Background: a router's spindle moves up and down on a slide, and this is the slide's core. 400 a year.

Datum: the lifting screw's axis at the part's top; x to the rear, y across, z up.

1. Two 13 mm shafts at y ±30. Each has one ball bush, 23 outside and 61 long, with two grooves 1.3 wide, 46 apart over their outer edges.
2. Ball nut: body 24; flange 40 with flats 30 apart, 10 thick; M4 screws on a 32 circle, heads 4 high.
3. Plates above and below are 132 apart and the stroke is 70.3. The screw's bearing, 26 across, stands 3 out of the upper plate's underside.
4. A fixed cover's screw heads reach x 25.8.
5. The front face is at x -21. It takes a plate by M4 screws at y ±20.5, z -11, and the spindle's clamp by M5 screws at y ±15.5, z -34 and -54, with 4 mm dowels at y ±38, z -44.
6. Peak side force: 100 N, at z -150.

Height is scarce: 132 - 70.3 leaves 61.7. The block is 61, as long as the bushes, so they get support over their full length. At peak they share 100 x 0.119 = 12 N m of tilt.

The nut's flange and screw heads need 14 mm, and the bearing above them 3 more at the top of the stroke. A slot 18 deep and 32 wide across the top swallows them, so they take nothing from the stroke. Between slot and bush bores 2.5 mm remains.

There is no length left for circlips. Set screws from the sides hold the bushes instead, with cone points that lie in the bushes' own grooves at z -8.15 and -52.85.

The block is 94 wide, which gives 5.5 mm outside each bush. At 42 deep it holds the 40 mm flange. The clamp's M5 threads pass between nut bore and bush bores. Milled from 6061-T6, with slot and bores in one set-up, so that shafts and screw agree.

The part in build123d (millimetres):

```python
"""Slide block."""

import math
from collections import namedtuple
from build123d import *

UP = (0, 0, 1)
FRONT = (-1, 0, 0)
BOTH = (-1, 1)
LOW = (Align.CENTER, Align.CENTER, Align.MIN)
PITCH = {2: 0.4, 3: 0.5, 4: 0.7, 5: 0.8, 6: 1, 8: 1.25}
CLEARANCE = {3: 3.4, 4: 4.5, 5: 5.5, 6: 6.6, 8: 9}
COUNTERBORE = {4: 8, 5: 10, 6: 11}
SUNK_HEAD = 2.24  # times the thread
DRILL_POINT = 140
REAM_STOCK = 0.15
LEAD_IN = 0.5  # chamfer at the mouth of every seat
Holes = namedtuple("Holes", "kind points out d depth sink through", defaults=(0, False))


def tapped(points, out, m, depth, through=False):
    return Holes("tapped", points, out, m, depth, through=through)


def bored(points, out, d, depth, through=False):
    return Holes("bored", points, out, d, depth, through=through)


def reamed(points, out, d, depth, through=False):
    return Holes("reamed", points, out, d, depth, through=through)


def pilot_hole(holes):
    """Diameter and full depth of the drilling under a tapped or reamed hole."""
    if holes.kind == "tapped":
        return round(holes.d - PITCH[holes.d] + 0.01, 1), holes.depth + 3 * PITCH[holes.d]
    return round(holes.d - REAM_STOCK, 1), holes.depth + 1


def point_length(d):
    return d / 2 / math.tan(math.radians(DRILL_POINT / 2))


def square(pitch):
    return [(a * pitch / 2, b * pitch / 2) for a in BOTH for b in BOTH]


def row(count, pitch):
    return [(k - (count - 1) / 2) * pitch for k in range(count)]


Bearing = namedtuple("Bearing", "bore outside width")
B7000 = Bearing(10, 26, 8)
B688 = Bearing(8, 16, 5)
SLIP = 0.02
Bush = namedtuple("Bush", "shaft outside length span groove")
LM13 = Bush(13, 23, 61, 46, 1.3)
BallScrew = namedtuple("BallScrew", "d lead body length flange flats circle bolt fixed floating lock")
SFU1204 = BallScrew(12, 4, 24, 40, 40, 30, 32, 4, B7000, B688, 16)
DOWEL_D, DOWEL_L = 4, 12
SET_M = 4


def nut_bolts(screw):
    return square(screw.circle * math.cos(math.radians(45)))


CARRIAGE_W = 94
Z_SHAFT_Y = 30
SLIDE_T = 42
SLIDE_H = LM13.length
Z_NUT_SLOT_W, Z_NUT_SLOT_DEEP = SFU1204.flats + 2, 18  # takes the nut's flange
CLAMP_DOWN = 44
SADDLE_BOLT_SPOTS = [(a * 15.5, b * 10) for a in BOTH for b in BOTH]
SADDLE_PINS = row(2, 76)
SLIDE_PLATE_SPOTS = [(s * 20.5, -11) for s in BOTH]
SLIDE_BORES = bored([(0, s * Z_SHAFT_Y, 0) for s in BOTH], UP, LM13.outside + SLIP, SLIDE_H, through=True)  # two LM13LUU
SLIDE_NUT_BORE = bored([(0, 0, -Z_NUT_SLOT_DEEP)], UP, SFU1204.body, SLIDE_H - Z_NUT_SLOT_DEEP, through=True)
SLIDE_NUT_TAPS = tapped([(a, b, -Z_NUT_SLOT_DEEP) for a, b in nut_bolts(SFU1204)], UP, SFU1204.bolt, 7.5)
SLIDE_PLATE_TAPS = tapped([(-SLIDE_T / 2, y, z) for y, z in SLIDE_PLATE_SPOTS], FRONT, 4, 8)
SLIDE_SADDLE_TAPS = tapped([(-SLIDE_T / 2, y, z - CLAMP_DOWN) for y, z in SADDLE_BOLT_SPOTS], FRONT, 5, 12.5)
SLIDE_DOWELS = reamed([(-SLIDE_T / 2, y, -CLAMP_DOWN) for y in SADDLE_PINS], FRONT, DOWEL_D + SLIP, DOWEL_L / 2 + 1)
SLIDE_SETS = [tapped([(0, s * CARRIAGE_W / 2, z - SLIDE_H / 2) for z in row(2, LM13.span - LM13.groove)], (0, s, 0), SET_M,
                     CARRIAGE_W / 2 - Z_SHAFT_Y - LM13.shaft / 2, through=True) for s in BOTH]  # cone points, which lie in the bushes' grooves


def facing(point, out, across=None):
    return Location(Plane(point, x_dir=across, z_dir=out) if across else Plane(point, z_dir=out))


def sunk(point, out, depth):
    return Vector(point) - Vector(out) * depth


def drill(*patterns):
    """Cuts patterns of holes in the part that is being built."""
    for h in patterns:
        mouths = [facing(p, h.out) for p in h.points]
        if h.kind == "counterbored":
            with Locations(*mouths):
                CounterBoreHole(CLEARANCE[h.d] / 2, COUNTERBORE[h.d] / 2, h.sink, h.depth)
        elif h.kind == "countersunk":
            with Locations(*mouths):
                CounterSinkHole(CLEARANCE[h.d] / 2, SUNK_HEAD * h.d / 2, h.depth, 90)
        elif h.kind == "bored":
            with Locations(*mouths):
                Hole(h.d / 2, h.depth)
            for end in [mouths] + [[facing(sunk(p, h.out, h.depth), -Vector(h.out)) for p in h.points]] * h.through:
                with Locations(*end):
                    Cone(h.d / 2 - LEAD_IN, h.d / 2 + LEAD_IN, 2 * LEAD_IN, align=(Align.CENTER, Align.CENTER, Align.MAX), mode=Mode.SUBTRACT)
        else:
            with Locations(*mouths):
                Hole(h.d / 2, h.depth)
            if not h.through:
                d, depth = pilot_hole(h)
                with Locations(*mouths):
                    Hole(d / 2, depth)
                with Locations(*[facing(sunk(p, h.out, depth), -Vector(h.out)) for p in h.points]):
                    Cone(d / 2, 0, point_length(d), align=LOW, mode=Mode.SUBTRACT)


with BuildPart() as block:
    Box(SLIDE_T, CARRIAGE_W, SLIDE_H, align=(Align.CENTER, Align.CENTER, Align.MAX))
    Box(SLIDE_T, Z_NUT_SLOT_W, 2 * Z_NUT_SLOT_DEEP, mode=Mode.SUBTRACT)
    drill(SLIDE_BORES, SLIDE_NUT_BORE, SLIDE_NUT_TAPS, SLIDE_PLATE_TAPS, SLIDE_SADDLE_TAPS, SLIDE_DOWELS, *SLIDE_SETS)

result = block.part
```
